Close the back and both sides of a control console on a building-site robot. Its front sheet is already fixed: 1.9 mm thick and 400 mm wide, it rises 20 mm, slopes back at 55° to a height of 200 mm, and runs level to 183 mm behind its foot. The console stands on a flat steel hood and is joined to it watertight. Fitters must reach the nuts and plugs behind the panel with a hand and a spanner, through a hatch of 376 × 186 mm centred 100 mm up the back. The hatch lies on foam and has six M5 screws, in two rows 166 mm apart, at 178 mm pitch. Yearly need: 200.

Three separate panels would mean two more upright seams to weld tight. One sheet folded to a U gives the back and both cheeks, and leaves seams only where it meets the front sheet and the hood.

It is 1.9 mm DC01, the same gauge as its neighbour, so both sides of each weld heat alike. The cheeks are cut to the underside of the front sheet, riser, slope and top, which makes them the gauge that holds the 55° during welding.

The opening for the hatch is 330 × 146 mm with 8 mm corners, wide enough for a hand with a spanner. It leaves a flat rim of 20 mm or more under the hatch for the foam. Six 6.4 mm holes in that rim take self-clinching M5 nuts, since the sheet is too thin to tap. The sheet is laser cut, folded, and powder coated once it is welded to the hood.

The part in CadQuery (millimetres):

```python
"""Console back. The back and both cheeks in one sheet."""

import math
import cadquery as cq


def sin(degrees):
    return math.sin(math.radians(degrees))


def cos(degrees):
    return math.cos(math.radians(degrees))


def tan(degrees):
    return math.tan(math.radians(degrees))


def row(count, pitch, centre=0):
    return [centre + (k - (count - 1) / 2) * pitch for k in range(count)]


SHEET = 1.9
BEND_R = 2  # inside radius of every fold
CLINCH_SHANK = 6.4
CUT_R = 8
CONSOLE_W, RISER, SLOPE, SLOPE_L = 400, 20, 55, 220
CONSOLE_DEPTH = 183
CONSOLE_H = RISER + SLOPE_L * sin(SLOPE)
HATCH_OPENING = (330, 146)
HATCH_Z = 100
HATCH_SCREWS = [(x, y) for x in row(3, 178) for y in row(2, 166)]


def console_room():
    """The room under the console's face."""
    # the inner side of the face sheet, then the back and the floor
    points = [
        (SHEET, 0),
        (SHEET, RISER - SHEET * tan((90 - SLOPE) / 2)),
        (SLOPE_L * cos(SLOPE) + SHEET * tan(SLOPE / 2), CONSOLE_H - SHEET),
        (CONSOLE_DEPTH, CONSOLE_H - SHEET),
        (CONSOLE_DEPTH, 0),
    ]
    return (
        cq.Workplane("YZ")
        .polyline(points)
        .close()
        .extrude(CONSOLE_W, both=True)
        .faces("not (|X or |Y or |Z)")
        .edges("|X")
        .fillet(BEND_R)
    )


def hatch_openings():
    plane = cq.Workplane("XZ", origin=(0, CONSOLE_DEPTH, HATCH_Z))
    opening = plane.rect(*HATCH_OPENING).extrude(2 * SHEET).edges("|Y").fillet(CUT_R)
    screws = (
        cq.Workplane("XZ", origin=(0, CONSOLE_DEPTH, HATCH_Z))
        .pushPoints(HATCH_SCREWS)
        .circle(CLINCH_SHANK / 2)
        .extrude(2 * SHEET)
    )
    return opening, screws


inside = (
    cq.Workplane("XY")
    .box(CONSOLE_W - 2 * SHEET, CONSOLE_DEPTH - SHEET, CONSOLE_H, centered=(True, False, False))
    .edges("|Z and >Y")
    .fillet(BEND_R)
)
back = (
    cq.Workplane("XY")
    .box(CONSOLE_W, CONSOLE_DEPTH, CONSOLE_H, centered=(True, False, False))
    .edges("|Z and >Y")
    .fillet(BEND_R + SHEET)
    .cut(inside)
    .intersect(console_room())
)
for cutter in hatch_openings():
    back = back.cut(cutter)

result = back
```
